The front half of a bottle-top dispenser's hand grip carries the dose stop and its scale, 10 to 100 mL at 1.25 mm per mL; it is lifted 125 mm with up to 50 N, autoclaved at 121 °C and made 8,000 times a year. Measured up from the foot and out from the axis, it slides on a 40 mm guard tube at the foot and a 47.3 mm stop ring above, meets the rear half of the 52 × 56 mm oval on the plane through the axis, and takes a piston holder that lands at 173 mm, with a 54.4 mm bore and then a 54 × 2.5 mm inside thread from 176 mm. A stop segment 23.9 mm out has twelve teeth, 0.8 mm deep and 1.7 mm thick, on a 15 mm rack centred 13 mm up at 100 mL; its 2.4 mm stem reaches out to a slider, shifts 1.6 mm right to unlock and travels 125 mm up, followed by a runner on the outside with 3.8 mm guide lugs.

The dose stop decides this half. A slot 4 mm wide gives the 2.4 mm stem its 1.6 mm of unlocking, and guides the runner's lugs. Beside it, inside, runs a track of teeth at 1.25 mm, one for each millilitre. Twelve in mesh carry 50 / (12 × 0.63 × 1.7) = 3.9 MPa in shear, and their upper flanks are undercut 8°, so a pull draws the teeth together. The track's lower end lies 0.25 mm beyond the 100 mL setting, so that there too the teeth take the load.

It is moulded in PP, for the autoclave, with 2.2 mm walls; the scale's lines are moulded in, 0.3 mm deep. Without figures a dose can be found only by counting lines, so the ten long lines have theirs at their outer ends, from 100 at the bottom to 10 at the top, 3 mm high and moulded in as deep as the lines. Seen from the front, only 6.5 mm is left there before the oval's edge, on a flank that slopes away. So the figures are drawn 1.2 mm wide, and measure 2.1 to 2.5 mm on the slope. Their sides run straight to the front, so they leave the mould as the lines do.

The foot's 40.3 mm bore and the ribs on a 47.6 mm circle leave 0.15 mm of play a side.

The threaded neck is a whole ring on this half, so no seam crosses the thread. A claw ties its overhanging rear to the other shell. Snap hooks close the seam, 15 mm tall at the foot and 3 mm at the top.

The part in build123d (millimetres):

```python
"""Front shell."""

from functools import cache
from build123d import *

HOOK_AT = 20.4
HOOK_T = 1.5
HOOK_LENGTH = 7
HOOK_BARB = 0.6
STROKE = 125
GUARD_D = 40
RING_D = 47.3
GUIDE_X = 10
GUIDE_PLAY = 0.15
OVAL_X, OVAL_Y, SHELL_WALL, SHELL_FLOOR, SHELL_H, COLLAR_R = 26, 28, 2.2, 3, 173, 28.5
TOP_THREAD = 54
TOP_LIP = 2.5
TOP_LENGTH = 12
TOP_BORE = 46
FOOT_HOOK, LEDGE_R, LEDGE_HOOK_AT, CLAW_W = 15, 17.2, 17.5, 10
SLOT_W = 4
SLIDER_Z = 13
SLIDER_W = 22
TICK_DEPTH = 0.3
FIGURE_W, FIGURE_H = 1.2, 3  # seen from the front; the oval's flank stretches the width to 2.1 and more
TOOTH_PITCH = 1.25
TOOTH_DEPTH = 0.8
TRACK_Y = 23.9
OVERRUN = 0.25  # of the track below 100 mL, so that there too the teeth carry the stop
RACK_H = 15  # the segment's rack meets the ends of the track before the runner's lugs reach those of the slot
SEGMENT_H = 16
NECK_Z, NECK_TOP = SHELL_H + TOP_LIP, SHELL_H + TOP_LENGTH
LEDGE_Z = NECK_Z - SHELL_FLOOR
SUBTRACT = Mode.SUBTRACT
UP = (Align.CENTER, Align.CENTER, Align.MIN)


def outline(plane, *points):
    """A closed outline on a plane; a third number rounds that corner."""
    with BuildSketch(plane) as sketch:
        Polygon(*[p[:2] for p in points], align=None)
        for p in points:
            if len(p) == 3:
                fillet(sketch.vertices().sort_by_distance((*p[:2], 0))[0], p[2])
    return sketch.sketch


def turned(*points, mode=Mode.ADD):
    return revolve(outline(Plane.XZ, *points), Axis.Z, mode=mode)


def front(y):
    """The upright plane that lies y before the housing's axis."""
    return Plane.XZ.offset(y)


def tooth(x, z, way):
    """The loaded flank, the track's upper and the segment's lower, is undercut 8 degrees: a pull on the stop draws the teeth together."""
    loaded = [(0, 0.19), (TOOTH_DEPTH - 0.15, 0.28), (TOOTH_DEPTH, 0.15)]  # the tip's lead-in takes up the overrun
    free = [(0, 0.44), (TOOTH_DEPTH - 0.2, 0.23), (TOOTH_DEPTH, 0.05)]
    lower, upper = (free, loaded) if way > 0 else (loaded, free)
    return [(x + way * u, z - v) for u, v in lower] + [(x + way * u, z + v) for u, v in reversed(upper)]


def pair(plane, *points):
    """An outline and its mirror image."""
    return [face for side in (1, -1) for face in outline(plane, *[(side * u, v) for u, v in points]).faces()]


def hooks(plane, inner=HOOK_AT):
    """Two snap hooks that reach across a seam."""
    outer = inner + HOOK_T
    return pair(plane, (inner, -1), (outer, -1), (outer, HOOK_LENGTH), (outer + HOOK_BARB, HOOK_LENGTH), (outer + HOOK_BARB, HOOK_LENGTH + 0.8),
                (outer - 0.3, HOOK_LENGTH + 2.4), (inner, HOOK_LENGTH + 2.4))


@cache
def housing_body(wall=0):
    """The oval grip, which blends into a round collar; the piston holder grips the lip above it."""
    blend, collar, step = SHELL_H - 12, SHELL_H - 5, SHELL_H - wall
    with BuildPart() as body:
        with BuildSketch(Plane.XY.offset(SHELL_FLOOR if wall else 0)):
            Ellipse(OVAL_X - wall, OVAL_Y - wall)
        extrude(amount=blend - (SHELL_FLOOR if wall else 0))
        if not wall:
            fillet(body.edges().sort_by(Axis.Z)[0], 2.8)
        with BuildSketch(Plane.XY.offset(blend)):
            Ellipse(OVAL_X - wall, OVAL_Y - wall)
        with BuildSketch(Plane.XY.offset(collar)):
            Circle(COLLAR_R - wall)
        loft()
        turned((0, collar), (COLLAR_R - wall, collar), (COLLAR_R - wall, step), (TOP_THREAD / 2 - wall, SHELL_H),
               (TOP_THREAD / 2 - wall, NECK_Z), (0, NECK_Z))
    return body.part


@cache
def housing():
    with BuildPart() as whole:
        add(housing_body())
        add(housing_body(SHELL_WALL), mode=SUBTRACT)
        turned((GUARD_D / 2, SHELL_FLOOR), (OVAL_X - 0.1, SHELL_FLOOR), (OVAL_X - 0.1, SHELL_FLOOR + 0.7))
        Cylinder(GUARD_D / 2 + GUIDE_PLAY, FOOT_HOOK, align=UP, mode=SUBTRACT)
        turned((LEDGE_R, LEDGE_Z), (OVAL_X, LEDGE_Z - 0.8), (OVAL_X, NECK_Z), (LEDGE_R, NECK_Z))  # carries the upper hooks
        with BuildSketch(Plane.XY.offset(SHELL_FLOOR)):  # four ribs that run on the stop ring
            with GridLocations(2 * GUIDE_X, 0, 2, 1):
                Rectangle(1.4, 2 * OVAL_Y - 6)
            Circle(RING_D / 2 + GUIDE_PLAY, mode=SUBTRACT)
        extrude(amount=LEDGE_Z - SHELL_FLOOR)
    return whole.part


LAP_X, LAP_Z, LAP_LENGTH = OVAL_X - SHELL_WALL, 6, 152
TRACK_Z, TRACK_TOP = SLIDER_Z - SEGMENT_H / 2 - 2, SLIDER_Z + SEGMENT_H / 2 + STROKE + 12


def claw(inner, play=0):
    """Ties the rear half of the neck down to the rear shell"""
    post, low = TOP_BORE / 2 + 1.2 + play, LEDGE_Z
    return outline(Plane.YZ, (inner, NECK_Z), (post, NECK_Z), (post, low + 1.4), (post + 1, low + 1.4), (post + 1, low - 4 * play), (inner, low - 4 * play))


def root_cores():
    """Core out the roots of the tall hooks from below"""
    core = Solid.extrude_taper(outline(Plane.XY, (21.5, -9), (22.8, -9), (23.8, -3), (21.5, -3)).face(), (0, 0, FOOT_HOOK), 0.5)
    return [core, core.mirror(Plane.YZ)]


BARS = {"a": (0, 2), "b": (1, 1), "c": (1, -1), "d": (0, -2), "e": (-1, -1), "f": (-1, 1), "g": (0, 0)}
FIGURES = ["abcdef", "bc", "abdeg", "abcdg", "bcfg", "acdfg", "acdefg", "abc", "abcdefg", "abcdfg"]  # the bars of 0 to 9


def scale_figures():
    """100 down to 10, in straight bars, at the outer ends of the long lines."""
    across, up = (FIGURE_W - 0.3) / 2, (FIGURE_H - 0.45) / 4
    with BuildSketch(front(8)) as sketch:
        for ml in range(10, 101, 10):
            for place, figure in enumerate(reversed(str(ml))):  # the units stand next to the line
                x, z = -SLIDER_W / 2 - 9.7 - 1.7 * place, SLIDER_Z + (100 - ml) * TOOTH_PITCH
                for bar in FIGURES[int(figure)]:
                    u, v = BARS[bar]
                    with Locations((x + u * across, z + v * up)):
                        Rectangle(*((0.3, FIGURE_H / 2 + 0.225) if u else (FIGURE_W, 0.45)))
    return sketch.sketch


steps = round(STROKE / TOOTH_PITCH)
with BuildPart() as ticks:  # 100 down to 10 mL
    for k in range(steps - 9):
        long = 6 if k % 10 == 0 else 4.5 if k % 5 == 0 else 3
        with Locations((-SLIDER_W / 2 - 2.5 - long / 2, -OVAL_Y + 5, SLIDER_Z + k * TOOTH_PITCH)):
            Box(long, 12, 0.45)
    extrude(scale_figures(), 12, dir=(0, -1, 0))  # straight to the front, so that they leave the mould
    add(housing_body(TICK_DEPTH), mode=SUBTRACT)
with BuildPart() as shell:
    add(housing())
    split(bisect_by=Plane.XZ)
    turned((TOP_BORE / 2, NECK_Z), (TOP_THREAD / 2, NECK_Z), (TOP_THREAD / 2, NECK_TOP - 0.6), (TOP_THREAD / 2 - 0.6, NECK_TOP),
           (TOP_BORE / 2 + 0.15, NECK_TOP))  # threaded neck
    extrude(claw(TOP_BORE / 2 - 0.6), CLAW_W / 2, both=True)
    edge = -SLOT_W / 2 - TOOTH_DEPTH - 0.05
    teeth = [p for k in range(-6, steps + 7) for p in tooth(edge, SLIDER_Z + k * TOOTH_PITCH, 1)]
    track = [(edge - 1.4, TRACK_Z), (edge, TRACK_Z), *teeth, (edge, TRACK_TOP), (edge - 1.4, TRACK_TOP)]
    extrude(outline(front(TRACK_Y), *track), 2.6, dir=(0, -1, 0))
    with Locations((SLOT_W / 2 + 1, -TRACK_Y - 1.3, TRACK_Z)):
        Box(1.4, 2.6, TRACK_TOP - TRACK_Z, align=UP)
    low, high = SLIDER_Z - RACK_H / 2 - OVERRUN, SLIDER_Z + RACK_H / 2 + STROKE
    with Locations((0, -OVAL_Y, low)):
        Box(SLOT_W, 8, high - low, align=UP, mode=SUBTRACT)
    for z, height in ((TRACK_Z, low - TRACK_Z), (high, 1.4)):  # the track's ends stop the segment
        with Locations((0, -TRACK_Y - 1.3, z)):
            Box(SLOT_W + 2, 2.6, height, align=UP)
    add(ticks.part, mode=SUBTRACT)
    with Locations((0, 0, LAP_Z - 0.2)):  # rebate for the rear shell's lap
        Box(2 * LAP_X + 2.2, 2.8, LAP_LENGTH + 0.4, align=UP, mode=SUBTRACT)
    root = [(HOOK_AT, -1), (HOOK_AT + HOOK_T, -1), (HOOK_AT + HOOK_T, -1.4), (LAP_X + 0.5, -1.4), (22.5, -11), (HOOK_AT - 0.2, -14.5)]
    extrude(pair(Plane.XY.offset(SHELL_FLOOR), *root), FOOT_HOOK - SHELL_FLOOR, dir=(0, 0, 1))  # ties the tall hooks into the wall
    add(root_cores(), mode=SUBTRACT)
    with Locations(*[(side * (HOOK_AT + HOOK_T + 0.5), 0, 0) for side in (1, -1)]):
        Box(1, 2.8, FOOT_HOOK, align=UP, mode=SUBTRACT)
    extrude(hooks(Plane.XY), FOOT_HOOK, dir=(0, 0, 1))
    extrude(hooks(Plane.XY.offset(LEDGE_Z), LEDGE_HOOK_AT), SHELL_FLOOR, dir=(0, 0, 1))

result = shell.part
```
